- Carries the induced current in the rotor of a 1,490 W, four-pole pump motor, and so makes its torque: 8.1 N m rated, 24 N m peak.
- Datum: the rotor core's drive face, positive toward the pump. The core runs from 0 to -102 mm and is 97.3 mm across.
- The core has 28 closed slots of 58 mm², between 33.5 and 47.9 mm radius. They twist by 10° over its length.
- Shaft: up to 39 mm across next to the core.
- The rotor is slid in through a stator bore of 98 mm.
- Free length: up to +25 mm at the drive end, where the ends of two fixed screws stand in line with the blades, and -162 mm at the other.
- The motor is closed, so air inside must be stirred over the end turns.
- The finished rotor is balanced and needs places for that at both ends.
- 1,750 rpm; 2,000 a year.

Bars laid in by hand could not follow closed, twisted slots, so the cage is die cast straight through the core. Bars and end rings become one piece without joints.

- **End rings:** 22 to 48 mm radius and 6 mm thick, 154 mm² in section. Bars lie 25.7 electrical degrees apart, so a ring carries 1/(2 sin 12.9°) = 2.2 times a bar's current. It has 154/58 = 2.7 times the section, so it is not the bottleneck.
- **Rim:** it stays inside the core's own radius, even with the 0.3 mm stubs of the four gates, so the rotor passes the stator bore.
- **Blades:** seven on each ring, 10 mm long, stir the air.
- **Pegs:** seven of 5.5 mm between them serve for balancing.
- **Draft:** 2 to 4° on rings and blades lets the die open.

A380 casts well but conducts poorly for a cage. Hot, it has about 0.085 Ω mm²/m, which would give a bar with its share of both rings 0.19 mΩ. At 8.1 N m the stator's voltage and turns call for some 120 A in each bar, so the cage would lose 28 × 120² × 0.00019 = 77 W of the 1,530 W that cross the air gap. That is a slip of 5%, or about 1,710 rpm, where 1,750 rpm allows 2.8%.

That would miss the speed by some 40 rpm, so the cage is cast in rotor aluminium of 99.7%. Hot, this has about 0.042 Ω mm²/m, which gives a bar with its share of the rings 0.095 mΩ. The cage then loses 28 × 120² × 0.000095 = 38 W and slips by 2.5%, to about 1,755 rpm. A tenth more resistance, as from pores in the bars, would use up that margin, so the slip is still to be tested.

CAD program (build123d, mm):

```python
"""Rotor cage, die cast in rotor aluminium of 99.7%. x points toward the pump; x = 0 is the core's rear face, and the brief's datum, the drive face, is at x = 102."""

import functools
import math
from build123d import *

DRAFT = 1
CORE_L = 102
SLOTS = 36
SLOT_STEP = 360 / SLOTS
BARS, BAR_ARCS_R, ROTOR_TOOTH = 28, (35, 45.2), 4.8  # the bars are drops between parallel teeth; radii to the centres of their two arcs
SKEW, END_RING_L, END_RING_R = SLOT_STEP, 6, (22, 48)
BLADES, BLADE_SIZE, BLADE_L, PEG_D = 7, (13, 3.5), 10, 5.5  # cooling blades and balancing pegs on each end ring
GATES, GATE_W, GATE_T, GATE_STUB = 4, 8, 4.5, 0.3  # die casting gates on one ring's rim, and what trimming leaves of them


def polar(r, angle):
    return r * math.cos(math.radians(angle)), r * math.sin(math.radians(angle))


def tan(angle):
    return math.tan(math.radians(angle))


def outline(corners, plane=Plane.XY):
    """A sketch through corners (u, v) or (u, v, radius)."""
    with BuildSketch(plane) as sketch:
        Polygon(*[corner[:2] for corner in corners], align=None)
        for u, v, *radius in corners:
            if radius:
                fillet(sketch.vertices().sort_by_distance((u, v, 0))[0], radius[0])
    return sketch.sketch


def tapered(plan, start, end, draft):
    """A sketch (y, z) drawn along the shaft from one station to another, narrowing by the draft."""
    with BuildPart() as body:
        extrude(plan, amount=abs(end - start), taper=draft)
    return Plane.YZ.offset(start) * (body.part if end > start else body.part.mirror(Plane.XY))


def bar_outline():
    """A rotor slot on the u axis."""
    flank = 180 / BARS
    (low, narrow), (high, wide) = ((r, polar(r, flank)[1] - ROTOR_TOOTH / 2) for r in BAR_ARCS_R)
    with BuildSketch() as slot:
        with BuildLine():
            crown = CenterArc((high, 0), wide, -90 - flank, 180 + 2 * flank)
            root = CenterArc((low, 0), narrow, 90 + flank, 180 - 2 * flank)
            Line(crown @ 1, root @ 0)
            Line(root @ 1, crown @ 0)
        make_face()
    return slot.sketch


@functools.cache
def rotor_bars():
    slot = bar_outline()
    with BuildPart() as bar:
        for share in (0, 0.5, 1):
            with BuildSketch(Plane.YZ.offset(share * CORE_L)):
                add(slot, rotation=share * SKEW)
        loft(ruled=True)
    return [bar.part.rotate(Axis.X, 360 * k / BARS) for k in range(BARS)]


def end_ring(face, way):
    """A shorting ring on that face of the core, with its cooling blades and balancing pegs."""
    inner, outer = END_RING_R
    end = face + way * END_RING_L
    with BuildPart() as shorting:
        revolve(outline([(face, inner), (end, inner + END_RING_L * tan(4 * DRAFT), 1), (end, outer - END_RING_L * tan(2 * DRAFT), 1), (face, outer)]), Axis.X)
        with BuildSketch(mode=Mode.PRIVATE) as plan:
            with PolarLocations((inner + outer) / 2, BLADES):
                RectangleRounded(*BLADE_SIZE, 1.5)
            with PolarLocations((inner + outer) / 2, BLADES, 180 / BLADES):
                Circle(PEG_D / 2)
        add(tapered(plan.sketch, end, end + way * BLADE_L, 3 * DRAFT))
        fillet(shorting.edges().filter_by_position(Axis.X, end - 0.01, end + 0.01).filter_by(lambda edge: edge.length < inner), 0.8)
    return shorting.part


def cage_gates(length):
    """The gates on the core's front face, from the end ring's rim so far outward."""
    rim, top = END_RING_R[1], GATE_W / 2 - GATE_T * tan(10 * DRAFT)
    with BuildPart() as gate:
        extrude(outline([(CORE_L, -GATE_W / 2), (CORE_L + GATE_T, -top), (CORE_L + GATE_T, top), (CORE_L, GATE_W / 2)], Plane.XY.offset(rim - 1)), amount=length + 1)
    return [gate.part.rotate(Axis.X, 360 * k / GATES) for k in range(GATES)]


with BuildPart() as cage:
    add([end_ring(0, -1), end_ring(CORE_L, 1)])
    add(cage_gates(GATE_STUB))
    add(rotor_bars())

result = cage.part
```
